Each rotor of a cargo drone has two blades that fold, and this piece carries them on the motor. From the centre of the motor's flat top, a 10 mm shaft end stands 2.5 mm proud and M3 threads lie at (±14, ±7); the blades turn on 8 × 20 mm pins at (±31, 0), each with an eye 20 mm across and 9 thick between two 0.5 mm washers, plus a wave spring that works at 0.7 mm, under a strap that takes the top 2.3 mm of each pin and is held by the same M3 screws. At 5,200 rpm each blade pulls outward with about 2.2 kN and lifts up to 80 N, the propeller must run true, and the yearly need is 6,000.

The pull is shared between hub and strap through the pins. By leverage the hub takes about 1 kN on 7 mm of an 8 mm pin, or 18 MPa, which A380 bears easily. Each pin has a 16 mm post round it, so about 4 mm of wall.

The posts are 8.3 mm high. Eye, washers and spring add 10.7, so the four screw posts rise to 19 mm and the strap lands on them with the spring at its working height. They stand 18 mm from the pivots and clear the 10 mm radius of the eyes.

Die casting suits 6,000 a year, but a casting alone won't run true. The seat has 0.4 mm of stock. It is faced, and the 10.02 mm pilot, the pin holes and the screw holes are cut, in one set-up. The pin holes are 0.02 mm under size, so the pins press in and only the blades turn.

CAD program (build123d, mm):

```python
"""Hub. Seat, pilot and pivots are cut in one set-up, so that the propeller runs true."""

from functools import cache
from math import radians, tan
from build123d import *

DIE_DRAFT = 2  # die castings
PIVOT_R = 31
HUB_H = 8.3
ROOT_T = 9
SHIM_T = 0.5
PIVOT_D = 8
PIVOT_GRIP = 0.02
PILOT_D, PILOT_H, HUB_STOCK = 10.02, 3, 0.4  # on the motor's shaft; stock on the hub's seat
WAVE_GAP = 0.7
STRAP_Z = HUB_H + ROOT_T + 2 * SHIM_T + WAVE_GAP
HUB_SCREWS = [(x, y) for x in (-14, 14) for y in (-7, 7)]
Z = Vector(0, 0, 1)
CUT = Mode.SUBTRACT


def slope(angle):
    return tan(radians(angle))


def pin(at, way, d, length, draft=0, mode=Mode.ADD):
    """A round boss or hole in the part that is being built; it narrows by the draft."""
    plane = Plane(at, z_dir=way)
    add(Solid.make_cone(d / 2, d / 2 - length * slope(draft), length, plane) if draft else Solid.make_cylinder(d / 2, length, plane), mode=mode)


def shrunk(points, by):
    """A polygon with every side moved inward."""
    corners = [Vector(p) for p in points]
    turn = 1 if sum(a.cross(b).Z for a, b in zip(corners, corners[1:] + corners[:1])) > 0 else -1
    normals = [Z.cross(b - a).normalized() * turn for a, b in zip(corners, corners[1:] + corners[:1])]
    return [tuple(p + (m + n) * (by / (1 + m.dot(n))))[:2] for p, m, n in zip(corners, normals[-1:] + normals, normals)]


def both_sides(half):
    return half + [(-x, y) for x, y in reversed(half)]


def faceted(rows):
    """A solid with flat sides through polygons whose sides are parallel."""
    sides = [[a[k - 1], a[k], b[k], b[k - 1]] for a, b in zip(rows, rows[1:]) for k in range(len(a))]
    return Solid(Shell([Face(Wire.make_polygon(p)) for p in [rows[0], rows[-1], *sides]])).fix()


def prism(points, plane, height, draft=0, back=0):
    """A polygon drawn out from its plane, and back from it, with draft both ways."""
    levels = [-back, 0, height] if back and draft else [-back, height]
    return faceted([[plane.from_local_coords((*p, z)) for p in shrunk(points, abs(z) * slope(draft))] for z in levels])


def pad(points, plane, height, draft=0, back=0, mode=Mode.ADD):
    add(prism(points, plane, height, draft, back), mode=mode)


def level(z):
    return Plane.XY.offset(z)


@cache
def hub_casting():
    base = (0, 0, -HUB_STOCK)
    with BuildPart() as hub:
        pad(both_sides([(19, -11), (PIVOT_R, -7), (PIVOT_R, 7), (19, 11)]), level(-HUB_STOCK), 3.5 + HUB_STOCK, 3)
        pin(base, Z, 18, 6.5 + HUB_STOCK, 3)
        pin((0, 0, 0), Z, 6, STRAP_Z, DIE_DRAFT)
        with Locations((-PIVOT_R, 0), (PIVOT_R, 0)):
            pin(base, Z, 16, HUB_H + HUB_STOCK, DIE_DRAFT)
            pin((0, 0, HUB_H), -Z, PIVOT_D - 0.8, HUB_H + HUB_STOCK, DIE_DRAFT, CUT)
        with Locations(HUB_SCREWS):
            pin((0, 0, 0), Z, 7, STRAP_Z, 1.5)
        pin(base, Z, PILOT_D - 0.8, PILOT_H, DIE_DRAFT, CUT)
    return hub.part


with BuildPart() as hub:
    add(hub_casting())
    split(bisect_by=Plane.XY, keep=Keep.TOP)
    pin((0, 0, 0), Z, PILOT_D, PILOT_H, mode=CUT)
    with Locations((-PIVOT_R, 0), (PIVOT_R, 0)):
        Hole((PIVOT_D - PIVOT_GRIP) / 2)
    with Locations(HUB_SCREWS):
        Hole(1.6)

result = hub.part
```
